A spiral spring lifts the quill of our drill. Its cover must also anchor the spring's outer end and let a fitter adjust the preload.

Distances are outward from the head's boss, on the feed shaft's axis. The shaft is 12 mm thick here and turns 270 degrees; a thin nut on it begins at 19.2 mm. The spring is a 14 x 0.7 mm strip lying from 1.9 to 15.9 mm. Its coils reach 23.8 mm from the axis, and its outer end is a straight radial tab reaching 26.6 mm. A fixed 4 mm pin stands 3 mm out of the boss, 25 mm from the axis, to hold the cover against turning.

Spring torque runs from 0.56 to 0.9 N m over the stroke; the pinion's radius is 12.75 mm. The cover is in plain view, in a dusty workshop. 5,000 machines a year, one each.

One drawn cup does all three jobs: it covers the spring, holds its end and sets its preload. I draw it from 1 mm DC01, which takes the depth in one draw (a blank of about 76 mm for a 49 mm cup, a ratio of 1.6), and plate it.

- **Cup:** 50 mm across and 19 mm high. Inside it is 48 mm, just over the coils, and it fills the space between boss and nut with 0.2 mm to spare.
- **Hole:** 12.3 mm, which centres the cup on the shaft yet lets the shaft turn.
- **Slit:** 1 mm wide and open at the rim, so the cup slides on over the spring's tab.
- **Notches:** four in the rim, 4.1 mm wide and 3.2 mm deep, for the pin. Moving on by one winds the spring a quarter turn. That adds 0.34 / 0.75 / 4 = 0.11 N m, or about 9 N of lift. The pin holds only 0.9 / 0.025 = 36 N. Standing 3 mm out, it would foul the spring at two of the four: one lies on the slit, where the pin would run 3 - 1.9 = 1.1 mm into the tab, and at another the pin's inner side, 23 mm from the axis, would catch the coils by 0.8 mm. So I have asked the head's designer to have the pin driven in until it stands 1.6 mm out of the boss; as it is 16 mm long, its hole must be 15 mm deep, not 13. It then ends 0.3 mm short of the spring at every notch, and still reaches at least 1.4 mm into the rim. Less the pin's 0.8 mm chamfer, 0.6 mm of that bears on the 1 mm wall: 36 / (0.6 x 1) = 60 MPa, well under the 140 MPa at which DC01 may begin to yield.

The model, in build123d:

```python
"""Spring cap. z = 0 is the outer face of its closed end, 19.1 mm out from the boss; z runs inward, to the open rim."""

from build123d import *

SPRING_SLIT = 1
CAP_D = 50
CAP_H = 19
CAP_T = 1
CAP_HOLE_D = 12.3
CAP_NOTCH = (4.1, 3.2)
CAP_SLIT_Z = 3
CUT = Mode.SUBTRACT


def outline(points, plane=Plane.XZ):
    """A closed outline through (u, v) or (u, v, corner radius); on XZ it is a half section to revolve."""
    with BuildSketch() as sketch:
        Polygon(*[p[:2] for p in points], align=None)
        for u, v, radius in (p for p in points if len(p) == 3):
            fillet(sketch.vertices().sort_by_distance((u, v, 0))[0], radius)
    face = sketch.face()
    return plane * (face if face.normal_at().Z > 0 else -face)


def turned(points):
    """What a half section encloses as it turns about z."""
    return Solid.revolve(outline(points), 360, Axis.Z)


def block(xs, ys, zs, mode=Mode.ADD, radius=0):
    """A block between two x, two y and two z, with its edges rounded if a radius is given."""
    spans = [sorted(pair) for pair in (xs, ys, zs)]
    solid = Solid.make_box(*[high - low for low, high in spans], Plane(tuple(low for low, _ in spans)))
    add(solid.fillet(radius, solid.edges()) if radius else solid, mode=mode)


def cap_skin(inset, height=CAP_H):
    """What lies within the cap's outer face, or so far under it."""
    return turned([(0, inset), (CAP_D / 2 - inset, inset, 3 - inset), (CAP_D / 2 - inset, height), (0, height)])


r, (notch_w, notch_deep) = CAP_D / 2, CAP_NOTCH
with BuildPart() as cap:
    add(cap_skin(0))
    add(cap_skin(CAP_T), mode=CUT)
    Cylinder(CAP_HOLE_D / 2, 2 * CAP_T, mode=CUT)
    with PolarLocations(r, 4):  # notches that set the preload
        block((-3, 3), (-notch_w / 2, notch_w / 2), (CAP_H - notch_deep, CAP_H), CUT)
    block((-r - 1, 3 - r), (-SPRING_SLIT / 2, SPRING_SLIT / 2), (CAP_SLIT_Z, CAP_H), CUT)  # takes the spring's outer end

result = cap.part
```
